Design the gear before the last in a small robot's wheel drive. Levels in mm along its pin, from the housing's seam.

1. It is driven by a 9-tooth pinion, module 0.5, 20°, shifted +0.35, 8.25 away, toothed from 0.4 to 3.2. Reduction 24:9.
2. It drives a nylon wheel of 24 teeth, shifted −0.35, 9.0 away, from 3.6 to 6.4. Reduction 2:1. That wheel gives 0.078 N m at stall and turns at 200 rpm.
3. The pin is fixed steel, 1.5 across. Housing faces stand at −2.55 and 6.75.
4. The driving pinion's own wheel passes 1.97 from this pin's axis, between −1.1 and 0.4.
5. The driven wheel's shaft is 4.4 across.
6. The teeth are greased. 200,000 a year.

The ratios fix 24 teeth on the wheel and 12 on the pinion. Both are moulded as one piece in acetal, which runs well on the nylon wheel and on a steel pin.

At stall the pinion carries 78 / 6 = 13 N. It is 3.6 mm long, from the wheel's face at 3.0 to 6.6, and so overlaps its mate at both ends. Shifting it out by 0.35 of the module thickens its roots.

The wheel lies between 1.0 and 3.0. That leaves 0.6 mm to the wheel below and 0.6 mm to the one above. Its tip radius of 6.3 mm clears the driven shaft by 0.5 mm. The gaps between its teeth have full round bottoms, to spare the roots.

A 3 mm hub runs down to −2.4, past the lower wheel with more than 0.4 mm to spare. The bore is then 9 mm long, which keeps the gear from rocking on its 0.08 mm of play.

The model, in build123d:

```python
"""Third gear."""

from functools import cache
from math import acos, cos, degrees, pi, radians, sin, tan
from build123d import *

DRAFT = 0.6
TAPER = tan(radians(DRAFT))
PIN_D = 1.5
BORE_LEAD = 0.15
MODULE, PRESSURE_ANGLE = 0.5, 20
WHEEL_TEETH = 24
CROWN_PINION_TEETH = 8
SECOND_PINION_TEETH = 9
THIRD_PINION_TEETH = 12
SHIFT, BACKLASH = 0.35, 0.08  # pinions are shifted out and wheels in; the pinions give the backlash
ADDENDA = {WHEEL_TEETH: 0.9, CROWN_PINION_TEETH: 0.85, SECOND_PINION_TEETH: 0.9, THIRD_PINION_TEETH: 0.95}  # in modules, by number of teeth
PINION_ROOT_RISE, WHEEL_ROOT_RISE = 0.15, 0.32  # the gaps between the teeth have round bottoms; a wheel's is a full round that runs smoothly into its flanks
GEAR_PLAY = 0.08  # with gears and pins pushed through their play by the load, the spur meshes keep contact ratios of 1.1 and more
GEAR_BORE = PIN_D + GEAR_PLAY
THIRD_WHEEL = (1.0, 3.0)
OUTPUT_WHEEL = (3.6, 6.4)
PINION_OVERHANG = 0.2
HUB_STUB_D = 3.0
THIRD_HUB_FOOT = -2.4


def polar(radius, angle):
    return radius * cos(radians(angle)), radius * sin(radians(angle))


def turned(points, rounds=()):
    """A solid of revolution about z from (radius, z) corners; rounds: (index, radius) of those that are rounded."""
    with BuildPart() as solid:
        with BuildSketch(Plane.XZ) as section:
            with BuildLine():
                Polyline(*points, close=True)
            make_face()
            for index, radius in rounds:
                fillet(section.vertices().sort_by_distance((*points[index], 0))[0], radius)
        revolve(axis=Axis.Z)
    return solid.part


def drafted(d, start, end):
    """A boss or core pin on z, d across at its free end and wider toward its start."""
    return turned([(0, start), (d / 2 + abs(end - start) * TAPER, start), (d / 2, end), (0, end)])


@cache
def involute_teeth(teeth, shift, addendum, backlash):
    """A spur gear's outline, with a tooth on +x."""
    alpha = radians(PRESSURE_ANGLE)
    pitch_r = MODULE * teeth / 2
    base_r, root_r, tip_r = pitch_r * cos(alpha), pitch_r + MODULE * (shift - 1.25), pitch_r + MODULE * (shift + addendum)
    foot_r = root_r + (WHEEL_ROOT_RISE if teeth == WHEEL_TEETH else PINION_ROOT_RISE)
    half_at_base = (MODULE * (pi / 2 + 2 * shift * tan(alpha)) - backlash) / (2 * pitch_r) + tan(alpha) - alpha
    flank = []
    for step in range(5):
        r = base_r + (tip_r - base_r) * (step / 4) ** 1.5
        roll = acos(base_r / r)
        flank.append((r, degrees(half_at_base - tan(roll) + roll)))
    foot, tip = flank[0][1], flank[-1][1]
    with BuildSketch() as outline:
        with BuildLine():
            for tooth in range(teeth):
                middle, following = 360 * tooth / teeth, 360 * (tooth + 1) / teeth
                for side in (-1, 1):
                    Spline(*[polar(r, middle + side * half) for r, half in flank])
                    Line(polar(foot_r, middle + side * foot), polar(base_r, middle + side * foot))
                ThreePointArc(polar(tip_r, middle - tip), polar(tip_r, middle), polar(tip_r, middle + tip))
                ThreePointArc(polar(foot_r, middle + foot), polar(root_r, (middle + following) / 2), polar(foot_r, following - foot))
        make_face()
    return outline.sketch


def teeth_between(teeth, start, end, backlash=BACKLASH):
    """A wheel or pinion between two levels."""
    form = (-SHIFT, ADDENDA[teeth], 0.0) if teeth == WHEEL_TEETH else (SHIFT, ADDENDA[teeth], backlash)
    with BuildPart() as gear:
        with BuildSketch(Plane.XY.offset(start)):
            add(involute_teeth(teeth, *form))
        extrude(amount=end - start)
    return gear.part


def gear_bore(start, end, d=GEAR_BORE, lead=BORE_LEAD):
    r = d / 2
    return turned([(0, start), (r + lead, start), (r, start + lead), (r, end - lead), (r + lead, end), (0, end)])


@cache
def make_third_gear():
    top = OUTPUT_WHEEL[1] + PINION_OVERHANG
    with BuildPart() as gear:
        add(teeth_between(WHEEL_TEETH, *THIRD_WHEEL))
        add(teeth_between(THIRD_PINION_TEETH, THIRD_WHEEL[1], top))
        add(drafted(HUB_STUB_D, THIRD_WHEEL[0], THIRD_HUB_FOOT))
        add(gear_bore(THIRD_HUB_FOOT, top), mode=Mode.SUBTRACT)
    return gear.part


result = make_third_gear()
```
